Each end of a pneumatic table's swing is set by hand with one of these, 60,000 a year. It works in an M10 x 1 thread through a cover and is locked outside by a nut 8 mm high. Measured inward from the cover's outer face, its tip must stand at 14.15 mm for the full swing and reach 27.5 mm to take 90° off it. The piston first meets a rubber cushion carried in the tip, then rests on the tip itself with up to 509 N. The cushion has a 5 mm stem, 6.4 mm long, on a foot of 6.5 x 3 mm that must be gripped. All of its rubber has to disappear into the tip. Users have a 5 mm hexagon key.

The length follows from the deepest setting: 27.5 mm inside, 8 mm of nut and 3.5 mm left to find with the key, so 39 mm.

At 60,000 a year I cold form it from 42CrMo4 wire, with socket and pocket struck into the ends, then roll the thread, harden and temper it to 32 HRC and plate it with zinc.

The pocket is plain, 6 mm across and 8.8 deep. It grips the 6.5 mm foot by squeeze alone, so a worn cushion can be replaced. The cushion's rubber, about 222 mm³, fills 89% of the pocket's 249 mm³, so it can be pushed flush.

The rim left round the pocket runs from 6.6 to 9.4 mm across, 35 mm². It bears 509 / 35 = 15 N/mm². Being steel, it sets the same end angle at any pressure from about 2 bar up. Below that the cushion is not pushed flush, and the piston rests on the rubber, short of the set angle. The socket is 5 mm deep.

The model, in CadQuery:

```python
"""Stop screw. The tip, with the cushion's pocket, lies on z = 0; the socket end is up."""

import math

import cadquery as cq

LEAD_IN = 0.3
STOP_M = 10
STOP_L = 39
STOP_SOCKET_AF = 5.06
STOP_SOCKET_L = 5
BUMPER_STEM_L = 6.4
BUMPER_PROUD = 0.6
BUMPER_FOOT_T = 3
BUMPER_POCKET_D = 6  # it grips the foot, and has room for all of the rubber
BUMPER_FOOT_AT = BUMPER_STEM_L - BUMPER_PROUD
BUMPER_POCKET_L = BUMPER_FOOT_AT + BUMPER_FOOT_T

socket = (
    cq.Workplane("XY", origin=(0, 0, STOP_L))
    .polygon(6, STOP_SOCKET_AF / math.cos(math.pi / 6))
    .extrude(-STOP_SOCKET_L)
)

screw = (
    cq.Workplane("XY")
    .circle(STOP_M / 2)
    .extrude(STOP_L)
    .edges("%CIRCLE")
    .chamfer(LEAD_IN)  # starts the thread
    .faces("<Z")
    .workplane()
    .cskHole(BUMPER_POCKET_D, BUMPER_POCKET_D + 2 * LEAD_IN, 90, depth=BUMPER_POCKET_L)
    .cut(socket)
)

result = screw
```
